For transport, a folded 270 kg robot arm is lifted by two crane hooks, and this part joins them to its turret. From the waist axis, the turret offers two 38 mm round seats at one height with M12 threads at (−110, 112) and (−22, −122) mm, while a motor 130 mm square and 166 mm over its corners stands upright on the axis between them. Each hook may pull with 2.7 kN, twice its share of the weight; the part stays on the arm in the booth and should be easy to see, and 400 are needed a year.

The straight line between the seats passes 64 mm from the waist axis, through the motor. The lifting bar therefore has to stand outside it, with feet that turn in to the seats. One plate does this without welds: laser-cut S355, 8 mm thick, with both feet bent at 90° and the bar kinked by 14° to pass round the motor.

The bar is 46 mm deep. Its two 24 mm hook holes lie above the feet, so the pull runs nearly straight down each leg. The feet bend most at their bolts, 35 mm from the plate's middle. The weak place is the narrower foot, 53 mm wide, where the 13.5 mm bolt hole leaves 39.5 mm: 2.7 kN × 35 mm / 421 mm³ = 224 MPa, against a yield of 355.

The 15 mm inside radius leaves 4 mm to a 24 mm washer. The bolt holes lie close to the bends, which would pull them out of place, so they are drilled after bending. Yellow paint makes the part easy to see.

The model, in CadQuery:

```python
"""Shipping bracket, in the frame of its flat blank: x runs along the bar as far as the kink, y runs up, and the feet turn toward -z.

BRACKET_PLACE carries it to the turret, where z runs up the waist axis and the seats lie at z = 298.
"""

import math
import cadquery as cq

CLEARANCE = {3: 3.4, 4: 4.5, 5: 5.5, 6: 6.6, 8: 9, 10: 11, 12: 13.5, 16: 18}
BRACKET_AT, BRACKET_HEADING, BRACKET_Z, BRACKET_KINK = (-145, 123), -75, 298, 14
BRACKET_LENGTH, BRACKET_HEIGHT, BRACKET_BAR, BRACKET_THICK, BRACKET_KINK_AT = 312, 94, 46, 8, 174
BRACKET_BOSSES = [(-110, 112), (-22, -122)]
BRACKET_BEND_R = 15


def k_factor(radius, thickness):
    return 0.38 if radius <= thickness else 0.43


def folded(solid, thickness, bends):
    """Bends of (start, end, angle, radius) on a flat blank; what lies left of the line folds down by the angle."""
    for start, end, angle, radius in bends:
        start = cq.Vector(*start)
        along = (cq.Vector(*end) - start).normalized()
        across = cq.Vector(-along.y, along.x, 0)
        allowance = math.radians(angle) * (radius + k_factor(radius, thickness) * thickness)
        root, tip = [start + across * (way * allowance / 2) for way in (-1, 1)]
        hinge = root - cq.Vector(0, 0, radius)
        beyond = [cq.Workplane(cq.Plane(side, along, across)).rect(2000, 2000).extrude(1000) for side in (root, tip)]
        stays = solid.cut(beyond[0])
        swings = solid.intersect(beyond[1]).translate(across * -allowance).rotate(hinge, hinge - along, angle)
        knees = (
            stays.faces(cq.selectors.DirectionMinMaxSelector(across, True))
            .wires()
            .toPending()
            .revolve(angle, hinge, hinge - along, combine=False)
        )
        solid = stays.union(knees, tol=1e-5).union(swings, tol=1e-5)
    return solid


def set_back(thickness, radius=None):
    """From the line of a square bend, of radius one thickness unless given, to the outside of the other leg."""
    radius = radius or thickness
    return radius + thickness - math.pi / 4 * (radius + k_factor(radius, thickness) * thickness)


BRACKET_FOOT, BRACKET_SPLAY, BRACKET_SET_BACK = 52, 7, set_back(BRACKET_THICK, BRACKET_BEND_R)
BRACKET_BENDS = [
    ((BRACKET_LENGTH, 0), (-BRACKET_SPLAY, 0), 90, BRACKET_BEND_R),
    ((BRACKET_KINK_AT, BRACKET_HEIGHT), (BRACKET_KINK_AT, 20), BRACKET_KINK, BRACKET_BEND_R),
]
BRACKET_PLACE = (
    cq.Location((*BRACKET_AT, BRACKET_Z + BRACKET_SET_BACK))
    * cq.Location((0, 0, 0), (0, 0, 1), BRACKET_HEADING)
    * cq.Location((0, 0, 0), (1, 0, 0), 90)
)


def shipping_bracket_blank():
    """The folded arm is hoisted by its two holes."""
    top = BRACKET_HEIGHT - BRACKET_SET_BACK
    under, end = top - BRACKET_BAR, BRACKET_LENGTH
    plate = (
        cq.Workplane("XY")
        .polyline([
            (0, under + 6), (-BRACKET_SPLAY, 16), (-BRACKET_SPLAY, -BRACKET_FOOT), (46, -BRACKET_FOOT), (46, under),
            (end - 68, under), (end - 68, -BRACKET_FOOT), (end, -BRACKET_FOOT), (end, top), (0, top),
        ])
        .close()
        .extrude(BRACKET_THICK)
    )
    # outer corners, then the splay, then the corners between bar and feet
    plate = plate.edges("|Z and (<Y or >Y)").fillet(8)
    plate = plate.edges("|Z").edges(cq.selectors.BoxSelector((-10, 10, -1), (10, under + 10, 10))).fillet(20)
    plate = plate.edges("|Z").edges(cq.selectors.BoxSelector((40, under - 5, -1), (end - 60, under + 5, 10))).fillet(10)
    holes = (
        cq.Workplane("XY")
        .pushPoints([(27, top - 22), (end - 22, top - 22)])
        .circle(24 / 2)
        .extrude(BRACKET_THICK)
    )
    return plate.cut(holes)


casting = folded(shipping_bracket_blank(), BRACKET_THICK, BRACKET_BENDS)

# bolt holes, placed on the turret
bolt_holes = (
    cq.Workplane("XY", origin=(0, 0, BRACKET_Z - 1))
    .pushPoints(BRACKET_BOSSES)
    .circle(CLEARANCE[12] / 2)
    .extrude(BRACKET_THICK + 2)
)

result = casting.cut(cq.Workplane(obj=bolt_holes.val().moved(BRACKET_PLACE.inverse)))
```
